The spinning weapon of our combat robot hangs between two support plates, and each plate's feet need something solid to stand on. Design that seat. It belongs in the right-angled corner between a 3 mm steel rail and a 2.5 mm steel bulkhead.

Take the corner as datum, x along the bulkhead and y along the rail. A hardened 12 mm dowel comes through the plate at (24, 20). Two M8 screws follow at (14, 47) and (14, 85), and with the weapon in place a spanner hardly reaches the far side. A blow puts 38 kN on the dowel, in the plate's plane: 25 kN along x and 28 kN along y. The screws only hold the plate down.

The weapon's teeth pass 31 mm beyond the seat face; keep at least 10 mm clear of them. We need four a year.

The dowel decides the thickness. In 8 mm plate, 38,000 N / (12 × 8) is 396 MPa on the hole's wall, on average. The dowel tilts, so the hole's edge sees more, but confined S355 bears over 1,000 MPa. 8 mm is just enough and stays 23 mm from the teeth. It also gives the M8 threads a full diameter of engagement, so no nuts are needed.

The outline is a gusset with two straight edges to weld, 46 mm on the bulkhead and 100 mm on the rail. It keeps its 46 mm width for the first 35 mm, which leaves 22 mm from the dowel's centre to the free edge. Past that only the screws need metal, so it tapers to 26 mm.

It is laser-cut. The dowel's hole is 11.98 mm for a press fit and is reamed after welding, as are the threads tapped, since welding heat would pull finished holes out of place.

CAD program (build123d, mm):

```python
"""Cleat."""

from functools import cache
from build123d import *

CLEAT_T, CLEAT_L, CLEAT_WIDE, CLEAT_NARROW, CLEAT_KNEE = 8, 100, 46, 26, 35
CLEAT_SCREWS, CLEAT_DOWEL = [(14, 47), (14, 85)], (24, 20)  # from the corner between rail and bulkhead
DOWEL_D = 12
DOWEL_PRESS = 0.02


def drilled(*holes, plane=Plane.XY):
    """Circles: each argument is a diameter and its centres."""
    with BuildSketch(plane) as sketch:
        for diameter, centres in holes:
            with Locations(*centres):
                Circle(diameter / 2)
    return sketch.sketch


@cache
def make_cleat():
    """Gusset in the corner of rail and bulkhead: X runs inboard, Y to the rear. Its dowel takes a strike, its screws hold the support down."""
    with BuildPart() as cleat:
        with BuildSketch():
            Polygon((0, 0), (CLEAT_WIDE, 0), (CLEAT_WIDE, CLEAT_KNEE), (CLEAT_NARROW, CLEAT_L), (0, CLEAT_L), align=None)
        extrude(amount=CLEAT_T)
        extrude(drilled((8, CLEAT_SCREWS), (DOWEL_D - DOWEL_PRESS, [CLEAT_DOWEL])), CLEAT_T, mode=Mode.SUBTRACT)  # M8
    return cleat.part


result = make_cleat()
```
